The output of a hammer drill's motor is a plain 5 mm steel shaft that ends 19 mm ahead of the mounting face, while the first gear needs a 7.5 mm hexagon from 8 to 15 mm ahead of that face and a 7 mm journal from there to 29 mm. This part joins the two for the motor's life, through stalls of 0.9 Nm in either direction and 30 N of side load at the journal's middle. A collar on the shaft ends 6.3 mm ahead of the face and must stay clear; 200,000 are needed each year.

Hexagon bar drawn to order at 7.5 mm already has the driving flats, so the part is sawn from it and the flats need no machining. It is 42CrMo4, hardened against wear from the gear, with journal and socket ground.

The part is 21 mm long and stops 1.7 mm short of the collar. An 11 mm socket takes the shaft, which bottoms in it and so sets the hexagon's position. The bore is 4.98 mm, 0.02 mm tight over 10.4 mm. Contact pressure is about 206 MPa, and at 0.12 friction that holds 10 Nm, so no key is needed. The whole hexagon lies over the socket, close to the grip that drives it.

A 2 mm hole runs on through the front, to let air out as the shaft goes in. Its countersink serves as a centre. The hexagon's corners are bevelled at 25 degrees to lead the gear on.

CAD program (CadQuery, mm):

```python
"""Adapter. Its front end is z = 0, 29 mm ahead of the motor's mounting face, and z runs back toward the motor.

SHAFT_Z and ADAPTER_Z alone are measured from the mounting face, negative ahead of it.
"""

import math
import cadquery as cq

SHAFT_Z = -19
PRESS_D = 4.98
BREAK = 0.2
ADAPTER_Z, ADAPTER_L, ADAPTER_D, ADAPTER_CHAMFER = -29, 21, 7, 0.5
HEX_AF, HEX_L, HEX_BEVEL, CENTRE_D, CENTRE_HOLE = 7.5, 7.2, 25, 3.2, 2
SOCKET_L = ADAPTER_Z + ADAPTER_L - SHAFT_Z  # the shaft bottoms in it


def turned(points):
    """A solid of revolution about z from (r, z) points."""
    return cq.Workplane("XZ").polyline(points).close().revolve(360, (0, 0), (0, 1))


neck, reach = ADAPTER_L - HEX_L, HEX_AF / 2 + 1
bevel = (reach - ADAPTER_D / 2) * math.tan(math.radians(HEX_BEVEL))
adapter = (
    cq.Workplane("XY")
    .polygon(6, HEX_AF / math.cos(math.radians(30)))
    .extrude(ADAPTER_L)
    .intersect(turned([
        (0, 0), (ADAPTER_D / 2 - ADAPTER_CHAMFER, 0), (ADAPTER_D / 2, ADAPTER_CHAMFER), (ADAPTER_D / 2, neck),
        (reach, neck + bevel), (reach, ADAPTER_L - bevel), (ADAPTER_D / 2, ADAPTER_L), (0, ADAPTER_L),
    ]))
    .faces(">Z").workplane(origin=(0, 0, ADAPTER_L))
    .cskHole(PRESS_D, PRESS_D + 2 * BREAK, 90, depth=SOCKET_L)
    .faces("<Z").workplane(origin=(0, 0, 0))
    .cskHole(CENTRE_HOLE, CENTRE_D, 90)  # centre hole; it runs through to vent the socket
)

result = adapter
```
